The cup is the driven drum of a scooter clutch. Three linings, at radius 52.7 when at rest, swing out and grip its bore, which must finish at 107 mm and run true. Measure heights from its mouth.

- Linings: 1.2 to 16.7.
- Rivet heads of the clutch: up to 21.7, out to radius 47.5.
- Clutch nut: up to 27.2, corners at radius 22.4.
- Hub: a 22 mm spigot, entered from outside, under a 29 mm head that seats at 31.5 and is welded.
- Stiffening ring: pushed on outside, 110.9 mm bore, 4.5 mm inner corner radius. It lies on the cup's top at 26.5 and is open within radius 38.

At 9,000 rpm each lining pushes with up to 4.5 kN. Torque is 13 N m, and slipping makes heat that has to get out. Make 100,000 a year.

A round drum at 100,000 a year is a job for deep drawing, in 2.3 mm DC01.

The top can't be flat. Its inside would lie at 24.2 and the nut reaches 27.2. I raise the middle by 5 mm with a slope from radius 37.5 to 19, which clears the nut's corners by 1 mm.

The wall is 111 mm outside, so the ring goes on 0.1 mm tight. The shoulder's 5.5 mm radius is larger than the ring's 4.5, so the ring lies flat on the top.

Six 19 mm vents on radius 27 let the heat out. They fit between the hub's head and the ring's opening and leave 8 mm of metal between them. They are pierced after drawing.

The bore is drawn at 106.4 mm and skimmed to 107 after welding, which leaves a 2 mm wall. The linings' hoop pull is 3 x 4.5 / 2π = 2.1 kN, on average about 51 MPa over the 21 mm track even without the ring.

CAD program (CadQuery, mm):

```python
"""Bell cup."""

import math

import cadquery as cq

SPIGOT_PLAY = 0.1
BELL_BORE = 107
BELL_T = 2.3
BELL_H = 26.5
BELL_BEND = 5.5
BELL_RISE = 5
BELL_FLAT_R = 19
BELL_FOOT_R = 37.5
SKIM = 0.3
VENTS, VENT_D, VENT_R = 6, 19, 27
HUB_D = 22
CUP_R, HUB_SEAT = BELL_BORE / 2 - SKIM + BELL_T, BELL_H + BELL_RISE


def bell_cup_form():
    """A round pressing, from the (radius, z) corners of its two skins."""
    slope = math.atan2(BELL_RISE, BELL_FOOT_R - BELL_FLAT_R)
    shift = BELL_T * math.tan(slope / 2)

    # (radius, z) and bend radius of each corner
    outer = [
        ((BELL_FLAT_R, HUB_SEAT), BELL_BEND),
        ((BELL_FOOT_R, BELL_H), BELL_BEND),
        ((CUP_R, BELL_H), BELL_BEND),
    ]
    inner = [
        ((CUP_R - BELL_T, BELL_H - BELL_T), BELL_BEND - BELL_T),
        ((BELL_FOOT_R - shift, BELL_H - BELL_T), BELL_BEND + BELL_T),
        ((BELL_FLAT_R - shift, HUB_SEAT - BELL_T), BELL_BEND - BELL_T),
    ]
    points = [
        (0, HUB_SEAT),
        *[p for p, _ in outer],
        (CUP_R, 0),
        (CUP_R - BELL_T, 0),
        *[p for p, _ in inner],
        (0, HUB_SEAT - BELL_T),
        (0, HUB_SEAT),
    ]

    profile = cq.Sketch().polygon(points)
    for (r, z), bend in outer + inner:
        corner = cq.selectors.NearestToPointSelector((r, z, 0))
        profile = profile.vertices(corner).fillet(bend).reset()

    return cq.Workplane("XZ").placeSketch(profile).revolve(360, (0, 0, 0), (0, 1, 0))


track = cq.Workplane("XY").circle(BELL_BORE / 2).extrude(BELL_H - BELL_BEND)
hub_hole = cq.Workplane("XY").circle((HUB_D + SPIGOT_PLAY) / 2).extrude(HUB_SEAT + 1)
vents = (
    cq.Workplane("XY")
    .polarArray(VENT_R, 0, 360, VENTS)
    .circle(VENT_D / 2)
    .extrude(HUB_SEAT + 1)
)

result = (
    bell_cup_form()
    .cut(track)  # the skimmed track
    .cut(hub_hole)
    .cut(vents)
)
```
